- Carries one end of a return roller under a conveyor belt. Two hold each roller.
- Datum: the flat top of an 80 mm wide steel cross member, to which the bracket is fixed for good.
- The roller is 50 mm in diameter and 850 mm long. Its fixed 12 mm axle sticks out 8.5 mm at each end, and its centre lies 34 mm above the datum.
- The roller must lift out by hand, with no tools, and stay put while the belt runs either way.
- Load: the roller's 2.6 kg, a few kilograms of belt, and up to 390 N from the belt's pull of 6.5 kN, as it bends by 3.4° over the roller; all shared by two brackets.
- Dusty, dry hall.
- 1,800 needed a year.

Each bracket carries about 225 N at most, which is some 3 N/mm² under the axle. With so little load, ease of making and of changing the roller decide the shape. The bracket is a flat plate of 6 mm mild steel, 40 mm wide and 48 mm high, laser-cut in one pass and welded upright on the cross member. It needs no bend and no drilling.

An open slot, 12.3 mm wide, runs down from the top edge. Its round bottom holds the 12 mm axle with its centre at 34 mm. The slot's sides rise 8 mm above the axle, so the belt can't drag the roller out in either direction, yet a 20 mm lift frees it once the belt is slack. A taut belt holds the roller down, so the need for a change with no tools is only partly met: the bracket asks for none, but the belt's take-up must first be slackened with a socket, and the sheet that shuts the conveyor's underside below the roller must be unscrewed.

Nearly 14 mm of plate stands on each side of the slot. At 6 mm thick the plate leaves a little of the axle showing beyond it. The top corners and the slot's mouth are cut off by 2 mm.

CAD program (FreeCAD, mm):

```python
"""Roller bracket."""

import FreeCAD as App
import Part
from FreeCAD import Vector

ROLLER_AXLE = 12
ROLLER_LIFT = 34
ROLLER_BRACKET = (40, 48, 6)

width, height, thickness = ROLLER_BRACKET
half = width / 2
chamfer = 2
slot_radius = (ROLLER_AXLE + 0.3) / 2
slot_y = ROLLER_LIFT + 0.3 / 2

points = [
    Vector(-slot_radius, slot_y, 0),
    Vector(-slot_radius, height - chamfer, 0),
    Vector(-slot_radius - chamfer, height, 0),
    Vector(-half + chamfer, height, 0),
    Vector(-half, height - chamfer, 0),
    Vector(-half, 0, 0),
    Vector(half, 0, 0),
    Vector(half, height - chamfer, 0),
    Vector(half - chamfer, height, 0),
    Vector(slot_radius + chamfer, height, 0),
    Vector(slot_radius, height - chamfer, 0),
    Vector(slot_radius, slot_y, 0),
]
slot_end = Part.Arc(points[-1], Vector(0, slot_y - slot_radius, 0), points[0]).toShape()
outline = Part.Wire(Part.makePolygon(points).Edges + [slot_end])

result = Part.Face(outline).extrude(Vector(0, 0, thickness))
Part.show(result)
```
